- Pressure housing of a compact double-acting air cylinder; 50,000 a year. Depths run from its front face along the bore.
- The piston's rubber seal, 12.3 mm free, enters from the front and runs in a 12 mm bore. Drawn in, the piston's rear stop rests at 24.5 and its rear land ends at 22.5.
- A collar fills the bore to 8.0, relieved to 10.8 mm from 7.1. Its O-ring sits at 5.2 to 6.5, its 12.9 mm flange at 2.5 to 3.5, with a 30° cone behind.
- A circlip for a 13 mm bore holds the collar against 170 N: groove 13.6 x 1.1 from 1.5.
- Two M3 socket screws, from either end, heads sunk, on a diagonal of a 15.5 mm square.
- Two M5 fittings on one side, studs entering 3.5 mm; 20 l/min of free air.
- Proof pressure 15 bar.
- Room: 28 x 28 x 30 mm; 35 g.

The outline is the same over the whole length, so at 50,000 a year it is extruded in 6061-T6, sawn, then machined and hard anodised. It is 25 mm square, 27 mm long, with troughs on three sides to save metal. The port side stays flat, because the M5 holes are 6 mm deep and need its full 6.5 mm wall.

The bore is blind, with a 2.5 mm rear wall, so only the front needs a closure. A 13 mm seat lets the piston seal pass the circlip groove untouched, and a 30° cone leads it into the bore.

Air enters through 1 mm passages at 8 and 23 mm: one at the collar's relief, one behind the piston's rear land. The seal crosses the front passage at assembly, so a 3 mm ball dishes its mouth 0.25 mm deep. This leaves 0.34 mm of port floor at the hole's edge, against 0.5 mm at the rear port.

The model, in OpenSCAD:

```openscad
// Body.

$fn = 96;
eps = 0.01;

BORE = 12;
STROKE = 10;  // +1.0 / 0
LEAD_IN = 30;  // degrees, on the step in the bore, which the seals have to pass
EDGE = 0.2;  // broken edges
CHAMFER = 0.3;  // chamfers where one piece enters another
WIDTH = 25;
LENGTH = 17 + STROKE;
CORNER_D = 32;  // the four corners are arcs of one circle
TROUGH_MOUTH = 12;
TROUGH_FLOOR = 7;
TROUGH_DEPTH = 2.5;
TROUGH_SIDES = [0, 180, 270];  // degrees about the bore; the port side, at 90, is flat
PROFILE_R = 0.4;  // corner radius of the extrusion die
REAR_WALL = 2.5;
BORE_DEPTH = LENGTH - REAR_WALL;
SEAT_D = 13;  // the cone behind it leads the seals in and stops the collar, with 0.2 of end play
SEAT_DEPTH = 3.6;
RING_AT = 1.5;  // groove to DIN 472 for a 13 mm bore
RING_GROOVE_D = 13.6;
RING_GROOVE_W = 1.1;
MOUNT_PITCH = 15.5;  // two holes on one diagonal, for M3 screws
MOUNT_D = 3.5;
MOUNT_CBORE_D = 6.5;  // both ends, for ISO 4762 M3 heads
MOUNT_CBORE_DEPTH = 3.5;
MOUNT_HOLES = [for (side = [1, -1]) [side * MOUNT_PITCH / 2, side * MOUNT_PITCH / 2]];
PORT_D = 5;  // M5 x 0.8, full thread; a fitting's stud, 4 long, enters 3.5 under its gasket
PORT_PITCH = 0.8;
PORT_THREAD_DEPTH = 4;
PORT_TAP_LEAD = PORT_PITCH;  // a bottoming tap with one pitch of lead
PORT_TAP_DEPTH = PORT_THREAD_DEPTH + PORT_TAP_LEAD;
PORT_DRILL_D = PORT_D - PORT_PITCH;
PORT_CSK_D = 5.4;
PORT_DRILL_DEPTH = PORT_TAP_DEPTH + 1.5 * PORT_PITCH;
PORTS_AT = [7.5, LENGTH - 5];
PASSAGE_D = 1;
PASSAGES_AT = [PORTS_AT[0] + 0.5, PORTS_AT[1] + 1];  // set back: the front one clear of the collar's O-ring, the rear one of the piston
DISH_BALL_D = 3;  // sinks the front passage's edge below the bore, as the piston seal crosses it on the way in
DISH_DEPTH = 0.25;
DISH_CENTRE = [0, BORE / 2 + DISH_DEPTH - DISH_BALL_D / 2, -PASSAGES_AT[0]];

// Length of a seal's lead-in between two diameters.
function lead_in_length(d_large, d_small) = (d_large - d_small) / 2 / tan(LEAD_IN);

// Section of the extrusion: +x is the upper side, +y the port side.
module body_profile() {
    face = WIDTH / 2;
    floor_x = WIDTH / 2 - TROUGH_DEPTH;
    offset(r = PROFILE_R) offset(delta = -PROFILE_R)  // outer corners
        offset(r = -PROFILE_R) offset(delta = PROFILE_R)  // inner corners
            difference() {
                intersection() {
                    square(WIDTH, center = true);
                    circle(d = CORNER_D, $fn = 192);
                }
                for (side = TROUGH_SIDES)
                    rotate(side)
                        polygon([
                            [floor_x, -TROUGH_FLOOR / 2],
                            [face, -TROUGH_MOUTH / 2],
                            [face + 1, -TROUGH_MOUTH / 2],
                            [face + 1, TROUGH_MOUTH / 2],
                            [face, TROUGH_MOUTH / 2],
                            [floor_x, TROUGH_FLOOR / 2]
                        ]);
            }
}

// Hole down from z = 0.
module hole(d, depth) {
    translate([0, 0, -depth])
        cylinder(h = depth + eps, d = d);
}

// Hole down from z = 0, with a 90 degree countersink.
module countersunk_hole(d, csk_d, depth) {
    rotate_extrude()
        polygon([
            [0, -depth],
            [d / 2, -depth],
            [d / 2, -(csk_d - d) / 2],
            [csk_d / 2 + eps, eps],
            [0, eps]
        ]);
}

// Places its children on the port side, with z pointing out of the body.
module on_port_side(at) {
    translate([0, WIDTH / 2, -at])
        rotate([-90, 0, 0])
            children();
}

// The bore is honed to Ra 0.1, which leaves the piston seal about Ra 0.4 after the hard anodising
difference() {
    translate([0, 0, -LENGTH])
        linear_extrude(height = LENGTH)
            body_profile();

    // bore, cone and collar seat
    rotate_extrude()
        polygon([
            [0, eps],
            [0, -BORE_DEPTH],
            [BORE / 2, -BORE_DEPTH],
            [BORE / 2, -SEAT_DEPTH - lead_in_length(SEAT_D, BORE)],
            [SEAT_D / 2, -SEAT_DEPTH],
            [SEAT_D / 2, -CHAMFER],
            [SEAT_D / 2 + CHAMFER + eps, eps]
        ]);

    // ring groove
    translate([0, 0, -RING_AT - RING_GROOVE_W])
        cylinder(h = RING_GROOVE_W, d = RING_GROOVE_D);

    for (p = MOUNT_HOLES)
        translate([p[0], p[1], 0]) {
            hole(MOUNT_D, LENGTH + eps);
            // counterbores
            countersunk_hole(MOUNT_CBORE_D, MOUNT_CBORE_D + 2 * EDGE, MOUNT_CBORE_DEPTH);
            translate([0, 0, -LENGTH])
                rotate([180, 0, 0])
                    countersunk_hole(MOUNT_CBORE_D, MOUNT_CBORE_D + 2 * EDGE, MOUNT_CBORE_DEPTH);
        }

    // ports
    for (at = PORTS_AT)
        on_port_side(at) {
            countersunk_hole(PORT_D, PORT_CSK_D, PORT_TAP_DEPTH);
            hole(PORT_DRILL_D, PORT_DRILL_DEPTH);
        }

    // air passages
    for (at = PASSAGES_AT)
        on_port_side(at)
            hole(PASSAGE_D, WIDTH / 2);

    // dished mouth of the front passage
    translate(DISH_CENTRE)
        sphere(d = DISH_BALL_D);
}
```
